- Carries the switch box of a concrete mixer on the outer face of a steel post, 40 mm wide.
- Datum: the middle of the box's back, on the post's centre line. The box is 88 mm wide and 76 mm high and weighs 0.25 kg. It has M4 threads at (±33, 26) and M16 cable glands at (±33, −18).
- The glands point inwards, past the post, and must seal on the box itself. Their hexagons are 19 mm across flats.
- A user may hit the buttons or the box's edge with 200 N.
- Rain and washing down.
- 1,500 a year.

The box is wider than the post, so its screws and cables can pass on either side of it. A flat plate behind the box is enough. I make it 100 × 76 mm, which covers the box's back and stands out 6 mm on each side, with 6 mm corners.

The gland holes are 23 mm. A 19 mm hexagon is 21.9 mm over its corners, so the whole gland passes through and seals on the box, not on painted steel. The holes' inner edges are 21.5 mm from the middle and clear the post by 1.5 mm. The screw holes are 4.5 mm.

A blow of 200 N at the box's edge acts 24 mm outside the post. That is 4.8 N m, or about 42 MPa in 3 mm plate at the post's edge. S235 is ample. The plate is laser cut, deburred so that no edge cuts a cable, welded to the post and painted with the frame.

The model, in CadQuery:

```python
"""Switch plate. It lies on the post at z = 0; the box's back, the brief's datum, is at z = THIN."""

import cadquery as cq

THIN = 3
SWITCH_W = 92
SWITCH_H = 76
SWITCH_HOLE_Y, SWITCH_SCREW_Z, SWITCH_GLAND_Z, GLAND_CLEAR = 33, 26, -18, 23  # the glands pass the plate and seal on the box

plate = (
    cq.Workplane("XY")
    .box(SWITCH_W + 8, SWITCH_H, THIN, centered=(True, True, False))
    .edges("|Z")
    .fillet(6)
)

for z, d in ((SWITCH_SCREW_Z, 4.5), (SWITCH_GLAND_Z, GLAND_CLEAR)):
    holes = (
        cq.Workplane("XY")
        .pushPoints([(-SWITCH_HOLE_Y, z), (SWITCH_HOLE_Y, z)])
        .circle(d / 2)
        .extrude(THIN)
    )
    plate = plate.cut(holes)

result = plate
```
